- Closes the hole through which crossed rollers are fed into a one-piece bearing ring, and completes the raceway there.
- Datum: the bearing's axis and the middle plane of its rollers. The hole runs radially in that plane.
- Hole: 9 H6, from the ring's bore at radius 35.5 mm to its outside at radius 45 mm. A robot's housing slides over that outside.
- Rollers: 6 × 5.8 mm, each square to the next, on a 70 mm circle.
- A 3 mm pin, parallel to the bearing's axis at radius 42 mm, holds the plug. Its hole must be lined up from outside.
- The bearing takes a tilting moment of 187 N m. No roller may meet a raised edge.
- Grease must stay in; sealant is allowed.
- 5,000 a year.

Rollers pass over this piece, so it is as hard as a raceway: 100Cr6, turned, milled, slotted and cross drilled, then hardened to 60 HRC. It is ground to 8.98 mm, which slides into the 9 mm hole and leaves a thin gap for sealant.

Pin hole and raceway are ground with the plug in its own ring, and the two stay together. The plug's share of the track is then set back by 0.04 mm. Hole and plug at their limits (9.009 and 8.977 mm) leave 0.032 mm of play along the bearing's axis, and on a track at 45° all of it counts against the set-back. With a set-back of 0.02 mm, a plug ground against one side of its hole and refitted against the other could stand 0.012 mm proud, measured radially; with 0.04 mm it stays at least 0.008 mm below the ring's track. The plug must also go back the same way round, yet the pin can enter with it half a turn off: if the hole lies 0.05 mm from the rollers' middle plane, the plug's track then stands 0.1 mm out of line. So a dot is drilled beside the plug's slot before hardening. It points to the ring's seal seat when the track is ground and again when the plug is refitted, and the ring needs no mark. Rollers cross a slight dip, at most 0.072 mm deep, and never a step.

It reaches from radius 35.6 to 44.7 mm, below the ring's surface at both ends, so the housing slides over it. About 1.2 mm of metal remains between pin hole and raceway. A slot 1 mm wide and 0.4 mm deep lets a screwdriver turn the plug until the pin enters.

The model, in build123d:

```python
"""Loading plug. Closes the loading hole and carries its share of the raceway. Z is the bearing's axis, and the rollers' middle plane lies at Z = 14. The plug lies along Y, as far from the axis as in its ring"""

import math
from build123d import *

RING_D = 90.0  # pilot h7
LEAD_IN = 0.3
REAR_PCD = 84.0
RACE_D, RACE_Z = 70.0, 14.0
ROLLER_D = 6.0
RACE_HALF = ROLLER_D / math.sqrt(2)  # half the diagonal of the square raceway
RACE_RELIEF = 1.0
OUTER_RING_BORE_D = 71.0
PLUG_D, PLUG_PLAY, PLUG_SUNK, PLUG_SETBACK = 9.0, 0.02, 0.3, 0.1
PLUG_OUTER_R = RING_D / 2 - PLUG_SUNK
PLUG_INNER_R = OUTER_RING_BORE_D / 2 + PLUG_SETBACK
PLUG_RELIEF = 0.04  # pinned in its ring and ground with it, then set back by more than its play of up to 0.032
PLUG_SLOT, PLUG_SLOT_DEPTH = 1.0, 0.4  # a driver turns it until the pin goes in
DOT_D, DOT_DEPTH, DOT_OFFSET = 1.0, 0.3, 2.25  # points to the ring's seal seat, so that the plug goes back the same way round
PIN_D = 3.0


def half_section(*corners):
    """The face that a round piece is revolved from; corners are (diameter, height)."""
    return Face(Wire.make_polygon([(d / 2, 0, z) for d, z in corners]))


def raceway(pitch_d=RACE_D):
    """Section of the roller track: a square on its corner, with a grinding relief in each ring."""
    flank, relief = 2 * RACE_HALF - RACE_RELIEF, RACE_RELIEF / 2
    side = [(flank, -relief), (2 * RACE_HALF, -relief), (2 * RACE_HALF, relief), (flank, relief), (0, RACE_HALF)]
    return half_section(*[(pitch_d + way * d, RACE_Z + way * z) for way in (1, -1) for d, z in side])


with BuildPart() as plug:
    with BuildSketch(Plane(origin=(0, PLUG_INNER_R, RACE_Z), z_dir=(0, 1, 0))):
        Circle((PLUG_D - PLUG_PLAY) / 2)
    extrude(amount=PLUG_OUTER_R - PLUG_INNER_R)
    chamfer(plug.faces().sort_by(Axis.Y)[-1].edges(), LEAD_IN)
    revolve(raceway(RACE_D + 2 * PLUG_RELIEF), Axis.Z, mode=Mode.SUBTRACT)
    with Locations((0, REAR_PCD / 2, RACE_Z + PLUG_D / 2)):
        Hole(PIN_D / 2, PLUG_D)
    with Locations((0, PLUG_OUTER_R, RACE_Z)):
        Box(PLUG_D, 2 * PLUG_SLOT_DEPTH, PLUG_SLOT, mode=Mode.SUBTRACT)
    with Locations((0, PLUG_OUTER_R, RACE_Z + DOT_OFFSET)):
        Cylinder(DOT_D / 2, 2 * DOT_DEPTH, rotation=(90, 0, 0), mode=Mode.SUBTRACT)

result = plug.part
```
